Design the worm that drives the flask shaft of a rotary evaporator. Distances run from the wheel's axis toward the motor.

- Wheel: bronze, 40 teeth, normal module 1.25, 20° pressure angle, 8° right-hand helix, 53 mm outside diameter. The axes cross at 90°, 34.23 mm apart.
- Reduction 20:1, with 0.15 mm of backlash along the worm.
- Motor: 3,000 rpm, 0.13 N m. Its 8 mm shaft ends at 25 mm and has a flat, 3 mm from centre, up to 40 mm. The motor's pilot begins at 47.5 mm.
- The motor shaft is the only support.
- The wheel delivers 1.8 N m at 25.2 mm radius, which puts 71 N along the worm.
- Room: 25 mm diameter, reaching 20 mm past the wheel's axis.
- It runs in grease.
- Needed: 1,500 a year.

A 20:1 ratio on 40 teeth needs two starts. The centre distance leaves a pitch diameter of 2 × (34.23 - 25.25) = 17.96 mm, and the lead is 7.93 mm.

The flanks slide at π × 17.96 × 50 = 2.8 m/s, so wear decides the material. I use 42CrMo4, turned and thread-cut, then nitrided to a hard skin 0.3 mm deep. Nitriding distorts little, so the threads need no grinding.

The thread is 24 mm long with 3 mm bevels, which leaves 18 mm at full height. Contact with the wheel spans 2 × √(26.5² - 25.25²) = 16 mm. Behind it a 14.2 mm neck, 8 mm long and just below the thread's root, lets the tool run out.

The 18 mm shank has an 8 mm bore, 21 mm deep, which takes 19 mm of motor shaft and stops 3.5 mm short of the pilot. An M4 set screw bears on the flat. Shank and bore are turned in one chucking, so they run true.

The part in CadQuery (millimetres):

```python
"""Worm. Two starts, right hand, 20 degree flanks; nitrided, and run in grease."""

from math import cos, pi, radians, sin, tan
import cadquery as cq


def sind(a): return sin(radians(a))


def cosd(a): return cos(radians(a))


def tand(a): return tan(radians(a))


MODULE = 1.25
STARTS = 2
HELIX = 8
BACKLASH = 0.15
WORM_R = MODULE * STARTS / sind(HELIX) / 2
LEAD = STARTS * pi * MODULE / cosd(HELIX)
WORM_HALF = 12
WORM_SET_Z = 33
CUP_FLOOR = 50


def turned(profile):
    return cq.Workplane("XZ").polyline(profile).close().revolve(360, (0, 0), (0, 1))


WORM_TIP, WORM_ROOT, WORM_TOP = WORM_R + MODULE, WORM_R - 1.25 * MODULE, CUP_FLOOR - 6
WORM_BORE, WORM_GAP, WORM_NECK, WORM_EDGE = 21, LEAD / STARTS / 2 + BACKLASH, WORM_ROOT - 0.3, 3
WORM = [(0, -WORM_HALF), (WORM_NECK, -WORM_HALF), (WORM_TIP, WORM_EDGE - WORM_HALF), (WORM_TIP, WORM_HALF - WORM_EDGE), (WORM_NECK, WORM_HALF), (WORM_NECK, WORM_HALF + 8),
        (9, WORM_HALF + 8), (9, WORM_TOP), (4, WORM_TOP), (4, WORM_TOP - WORM_BORE), (0, WORM_TOP - WORM_BORE)]

flank = [(r, WORM_GAP / 2 + (r - WORM_R) * tand(20)) for r in (WORM_ROOT, WORM_TIP + 0.3)]
groove = (
    cq.Workplane("XZ")
    .polyline([(r, -z) for r, z in flank] + flank[::-1])
    .close()
    .sweep(cq.Wire.makeHelix(LEAD, LEAD, WORM_R), isFrenet=True)
)

worm = turned(WORM[:5] + [(0, WORM_HALF)])
for k in range(-6, 4):
    worm = worm.cut(groove.translate((0, 0, k * LEAD / STARTS)))
worm = worm.union(turned([(0, WORM_HALF)] + WORM[4:]))
worm = worm.cut(cq.Workplane("YZ", origin=(9, 0, WORM_SET_Z)).circle(4 / 2).extrude(-9))

result = worm
```
